- Insulates one end of a stator tooth in a servo motor and guides its coil. The same piece must serve front and rear ends: 1,200,000 a year.
- Datum: motor axis and end face of the steel stack. x runs outward along the tooth, z away from the steel.
- Tooth: 4 wide, x 14.6 to 23.5. Stack holes Ø1.2 at (24.6, ±3.6). Bumps Ø1.2, 0.2 high, at x 17 and 23.
- Coil: 0.46 mm over enamel, six layers, the first three over the full length. Slot films 0.2 thick lap 2 mm onto the part's flanks.
- Rear end only: two Ø0.8 pins at (24.5, ±2), z 1.3 to 7.3, take the wire ends. A circuit board rests at z 5.6.
- The next tooth's dovetail, Ø1.2 at (25.16, −6.17), slides past along z.
- Winding at 90 °C, soldering beside it.

PPS-GF40 stays stiff beside soldered pins and in a 90 °C winding, and over a million a year justify the mould. It parts on the face that lies on the steel.

The saddle is exactly as wide as the tooth, so the slot films lap onto it without a step. It is 2.4 mm high with rounded edges for the wire. The three full layers reach 2.4 + 1.26 = 3.66 mm, so the inner guide is 3.8 mm high.

The outer guide rises to 5.6 mm and carries the circuit board. At 10.8 mm wide it misses the passing dovetail by about 0.18 mm. Two notches in its top leave room to wrap the wire round the pins, which press into holes 0.01 under their size.

Two tapered pegs locate the part in the stack, and shallow pockets clear the bumps.

The part in CadQuery (millimetres):

```python
"""Insulator. A closed saddle between two guides, flush with the tooth so that the liners lap onto it; z = 0 is the end of the stack."""

import math

import cadquery as cq

SIZE = 60
MOULD_PLAY = 0.2
CAST_IN = 3
DRAFT = 0.6
YOKE_X = 23.5
TOOTH_W = 4
NECK_X = 14.6
INTERLOCK_D, INTERLOCK_H, INTERLOCK_XS = 1.2, 0.2, (17, 23)
STACK_HOLE_X = 24.6
STACK_HOLE_Y = 3.6
SADDLE_H, SADDLE_ROUND, STACK_PEG_D, STACK_PEG_H = 2.4, 0.4, 1.15, 1.5
INNER_GUIDE_X, INNER_GUIDE_W, INNER_GUIDE_H = 13.7, 6.8, 3.8
OUTER_GUIDE_R, OUTER_GUIDE_W, OUTER_GUIDE_H, WRAP_NOTCH_W, WRAP_Z = 25.6, 10.8, 5.6, 2.2, 3.8  # the next segment's dovetail slides past the guide
COIL_PIN_D = 0.8
PIN_X = 24.5
PIN_Y = 2
PIN_FOOT = 1.3
PIN_GRIP = 0.01
STACK_HOLES = [(STACK_HOLE_X, side * STACK_HOLE_Y) for side in (-1, 1)]
INTERLOCKS = [(x, 0) for x in INTERLOCK_XS]


def outer_guide():
    half_w = OUTER_GUIDE_W / 2
    corner_x = math.sqrt(OUTER_GUIDE_R**2 - half_w**2)
    return (
        cq.Workplane("XY")
        .moveTo(YOKE_X, -half_w)
        .lineTo(corner_x, -half_w)
        .threePointArc((OUTER_GUIDE_R, 0), (corner_x, half_w))
        .lineTo(YOKE_X, half_w)
        .close()
    )


def inner_guide():
    return (
        cq.Workplane("XY")
        .moveTo(INNER_GUIDE_X, 0)
        .rect(NECK_X - INNER_GUIDE_X, INNER_GUIDE_W, centered=(False, True))
    )


saddle = (
    cq.Workplane("YZ", origin=(NECK_X - 0.1, 0, 0))
    .rect(TOOTH_W, SADDLE_H, centered=(True, False))
    .extrude(YOKE_X - NECK_X + 0.2)
    .edges("|X and >Z")
    .fillet(SADDLE_ROUND)
)
insulator = (
    saddle
    .union(inner_guide().extrude(INNER_GUIDE_H, taper=DRAFT))
    .union(outer_guide().extrude(OUTER_GUIDE_H, taper=DRAFT))  # the connection board rests on it
)

# the wire's ends are wrapped round the pins in two notches
pins = cq.Workplane("XY", origin=(0, 0, WRAP_Z)).pushPoints([(PIN_X, y) for y in (-PIN_Y, PIN_Y)])
insulator = (
    insulator
    .cut(pins.rect(SIZE / 10, WRAP_NOTCH_W).extrude(OUTER_GUIDE_H))
    .cut(pins.circle((COIL_PIN_D - PIN_GRIP) / 2).extrude(PIN_FOOT - WRAP_Z))
)

interlocks = (
    cq.Workplane("XY")
    .pushPoints(INTERLOCKS)
    .circle(INTERLOCK_D / 2 + MOULD_PLAY)
    .extrude(2 * INTERLOCK_H)
)
stack_pegs = (
    cq.Workplane("XY")
    .workplane(invert=True)
    .pushPoints(STACK_HOLES)
    .circle(STACK_PEG_D / 2)
    .extrude(STACK_PEG_H, taper=CAST_IN)
)

result = insulator.cut(interlocks).union(stack_pegs)
```
